This is the black under-piece of a toy jet's canopy, seen as cockpit and as scoops behind the wings. Origin: craft centre, floor level; +y forward; mm.

It fits under a red shell. The shell's underside on the nose, as y/sweep/crest z/side fall: 27.5/0/21.8/0.18, 17.5/0.15/24.9/0.3, 8/0.42/28.5/0.65. Behind, as y/sweep/crest z/shoulder x/shoulder z/fall: 6.8/0.42/27.3/3/26.95/0.65, 2/0.1/27.6/4.7/26.85/0.65, -8/0/27.5/4.3/26.4/0.72, -19/0/26.5/3.1/25.3/0.78, -32/0/24.7/1.9/23.7/0.8. Its cockpit window spans y -1.25 to 17.2, 10.4 wide, relieved for an ellipsoid centred (0,5,23.8), half length 12.3, radius 5.5. Its wings' rear edges pass (±18.9,-5.3), (±16.5,1.1), (±13.3,2.8), (±9.4,0.2).

Shell studs, 1.2 diameter, come down at (±5.6,-4) and (0,-22), with heads formed at z 23.7 and 23.8. Rotor rings of 18.75 radius stand at (±23.75,-23.75). The tail rests on the frame at (0,-25.4,20.6), on a tooth whose top is 1.04 wide and 1.12 long, between leads with 1.5 between them, and takes about 5 N in a hard landing. We build 300,000 yearly.

Two colours that cannot scratch off call for a separate moulding, coloured through. Black ABS suits the thin walls and visible surface, and the shape opens in a straight pull.

The upper face copies the shell's underside, so the two lie flat together. The cockpit rises through the window as the given ellipsoid, with a rim reaching roughly 1 mm under the shell at the front and sides. Behind each wing a shallow bulge forms the scoop, 0.15 mm from the wing's edge. Cockpit and scoops are 0.95 mm thick; the fuselage part is 1.2 mm measured upright. The sides keep 0.6 mm from the rotor rings.

The stud holes are 1.45 mm, which leaves 0.12 mm each way for misplacement, in 3.3 mm bosses that give the 2.3 mm melted heads a flat seat.

A leg 1.2 mm wide and 2.6 mm long reaches down between the leads to z 20.6. At 5 N its section sees about 5 / 2.8 = 1.8 MPa. Its foot bears only on the frame's tooth, 1.04 x 1.12 = 1.17 mm², and sees about 5 / 1.17 = 4.3 MPa there, still far below the 40 MPa or so at which ABS yields.

CAD program (build123d, mm):

```python
"""Canopy liner."""

import functools
from build123d import *

ARM = 23.75  # each shaft from both middle planes
DUCT_R = 18.75
DUCT_BOTTOM = 15
DUCT_TOP = 24
RIM_Z = DUCT_TOP - 0.7  # where the rotor rings are widest
REAR_BAR_Y = -25.4
DECK_Z = 17
RIB_DRAFT = 0.6
COMB_TOP = 20.6
WALL, SKIN, LINING = 0.95, 1.1, 1.2  # square to a surface, and upright on the hull for shell and liner; as thin as ABS fills
EDGE_R = DUCT_R + 0.6  # the canopy's edges follow the ducts
HULL_HALF, HULL_BASE, HULL_TOP = 12, 13, 32  # the block that the fuselage is shaped from
NOSE_ROWS = [(27.5, 0, 21.8, 0.18), (17.5, 0.15, 24.9, 0.3), (8, 0.42, 28.5, 0.65)]
BROW_ROW = (6.8, 0.42, 28.9, 0.65)  # a short, steeper facet leads from the nose up to the cheeks
BODY_ROWS = [(*BROW_ROW[:2], 27.3, 3, 26.95, 0.65), (2, 0.1, 27.6, 4.7, 26.85, 0.65), (-8, 0, 27.5, 4.3, 26.4, 0.72), (-19, 0, 26.5, 3.1, 25.3, 0.78), (-32, 0, 24.7, 1.9, 23.7, 0.8)]
COCKPIT = (0, 5, 23.8), 12.3, 5.5  # centre, half length, radius
PANEL = (14.3, -5, 6.8), 36, 18  # the bulge behind each wing: centre, half length, radius
WING_TOP = 25.3
FLANK_CORNER = (4.55, -26.4)
FLANK_END = (2.1, -28.1)
PANEL_EDGE, PANEL_GAP = [(18.9, -5.3), (17.9, -1.9), (16.5, 1.1), (14.8, 2.55), (13.3, 2.8), (11.5, 2.2), (9.4, 0.2)], 0.15
FLANGE = [(0, 18.4), (2.7, 17.6), (4.5, 15.1), (5.6, 11.7), (6.2, 6), (6.6, 2.5)]  # the liner's rim round the cockpit
DIMPLE_D = 1.5
DIMPLE_DEPTH = 0.2
PIP_D = 0.8
TAIL_LEG_L = 2.6
STUDS = [(5.6, -4, 23.7), (-5.6, -4, 23.7), (0, -22, 23.8)]  # x, y, underside of the liner's boss
STUD_D = 1.2
STUD_PLAY = 0.25
STUD_BOSS_D = 3.3
OVER = 1  # how far a cutting or joining body runs past what it meets
ON_FLOOR = (Align.CENTER, Align.CENTER, Align.MIN)


def turned(points):
    """The solid that an outline of (radius, z) sweeps about z."""
    with BuildPart() as solid:
        with BuildSketch(Plane.XZ):
            Polygon(*points, align=None)
        revolve(axis=Axis.Z)
    return solid.part


def upright(sketch, bottom=HULL_BASE, top=HULL_TOP):
    """A plan drawn up from bottom to top."""
    with BuildPart() as prism:
        with BuildSketch(Plane.XY.offset(bottom)):
            add(sketch)
        extrude(amount=top - bottom, dir=(0, 0, 1))
    return prism.part


def facet(points):
    return Face(Wire.make_polygon(points))


def rib(x, y, length, width, top=RIM_Z, bottom=DUCT_BOTTOM, draft=RIB_DRAFT):
    """An upright wall that narrows downward."""
    with BuildPart() as wall:
        with BuildSketch(Plane.XY.offset(top)):
            with Locations((x, y)):
                Rectangle(length, width)
        extrude(amount=bottom - top, taper=draft)
    return wall.part


@functools.cache
def hull(lift=0):
    """The faceted fuselage: the face on which shell and liner meet, raised by lift."""
    def section(y, sweep, ridge, fall):
        x, z = ridge[-1]
        top = [*ridge, (HULL_HALF, z - fall * (HULL_HALF - x))]
        return facet([(x, y + sweep * x, z) for x, z in [(0, HULL_BASE), *[(x, z + lift) for x, z in top], (HULL_HALF, HULL_BASE)]])

    *nose, brow = [section(y, sweep, [(0, crest)], fall) for y, sweep, crest, fall in (*NOSE_ROWS, BROW_ROW)]
    body = [section(y, sweep, [(0, crest), (x, z)], fall) for y, sweep, crest, x, z, fall in BODY_ROWS]
    with BuildPart() as solid:
        loft(nose)
        loft([nose[-1], brow])
        loft(body)
        mirror(about=Plane.YZ)
    return solid.part


def spindle(centre, half_length, radius, wall=0):
    """An ellipsoid about a line along y."""
    with BuildPart() as solid:
        Sphere(radius - wall, rotation=(0, 90, 0))
        scale(by=(1, (half_length - wall) / (radius - wall), 1))
    return Pos(centre) * solid.part


def mirrored(points):
    return [(-x, y) for x, y in reversed(points) if x]


def liner_plan():
    """The black liner from above."""
    inward = [(-1, 0), (-1, 0), (-1, -0.5), (0, -1), (0, -1), (0.5, -1), (0.7, -0.7)]
    panel = [(x + dx * PANEL_GAP, y + dy * PANEL_GAP) for (x, y), (dx, dy) in zip(PANEL_EDGE, inward)]
    tail = [panel[0], (panel[0][0], FLANK_CORNER[1]), FLANK_CORNER, FLANK_END]
    with BuildSketch() as plan:
        with BuildLine():
            Spline(mirrored(FLANGE) + FLANGE)
            for side in (list, mirrored):
                Line(side([FLANGE[-1], panel[-1]]))
                Spline(side(panel))
            Polyline(tail + mirrored(tail))
        make_face()
        with Locations((ARM, -ARM), (-ARM, -ARM)):
            Circle(EDGE_R, mode=Mode.SUBTRACT)
    return plan.sketch


def dimple():
    """The hollow round a pin gate, with the gate's pip in it; z = 0 is the surface."""
    pip, floor, above = -DIMPLE_DEPTH / 4, -DIMPLE_DEPTH, 2 * DIMPLE_DEPTH
    return turned([(0, pip), (PIP_D / 2, pip), (PIP_D / 2, floor), ((DIMPLE_D - DIMPLE_DEPTH) / 2, floor), (DIMPLE_D / 2 + DIMPLE_DEPTH, above), (0, above)])


@functools.cache
def under_liner():
    """All that lies under the black liner."""
    bodies, panel = [hull(-LINING), spindle(*COCKPIT, WALL)], spindle(*PANEL, WALL)
    with BuildPart() as room:
        add(bodies)
        add([panel, panel.mirror(Plane.YZ)])
    return room.part


@functools.cache
def make_canopy_liner():
    bodies, panel, gate = [hull(), spindle(*COCKPIT)], spindle(*PANEL), dimple()
    outline, room, (centre, _, radius) = upright(liner_plan(), DECK_Z - OVER), under_liner(), COCKPIT
    tail_leg = rib(0, REAR_BAR_Y, LINING, TAIL_LEG_L, WING_TOP, COMB_TOP)  # stands on the frame's comb, between the supply leads
    with BuildPart() as liner:
        add(bodies)
        add([panel, panel.mirror(Plane.YZ)])
        add(outline, mode=Mode.INTERSECT)
        with BuildPart(mode=Mode.SUBTRACT):
            add(room)
            add(tail_leg, mode=Mode.SUBTRACT)
            with Locations(STUDS):
                Cylinder(STUD_BOSS_D / 2, 3 * SKIN, align=ON_FLOOR, mode=Mode.SUBTRACT)
        with Locations(STUDS):
            Cylinder((STUD_D + STUD_PLAY) / 2, 4 * SKIN, align=ON_FLOOR, mode=Mode.SUBTRACT)
        with Locations(Vector(centre) + (0, 0, radius)):
            add(gate, mode=Mode.SUBTRACT)
    return liner.part


result = make_canopy_liner()
```
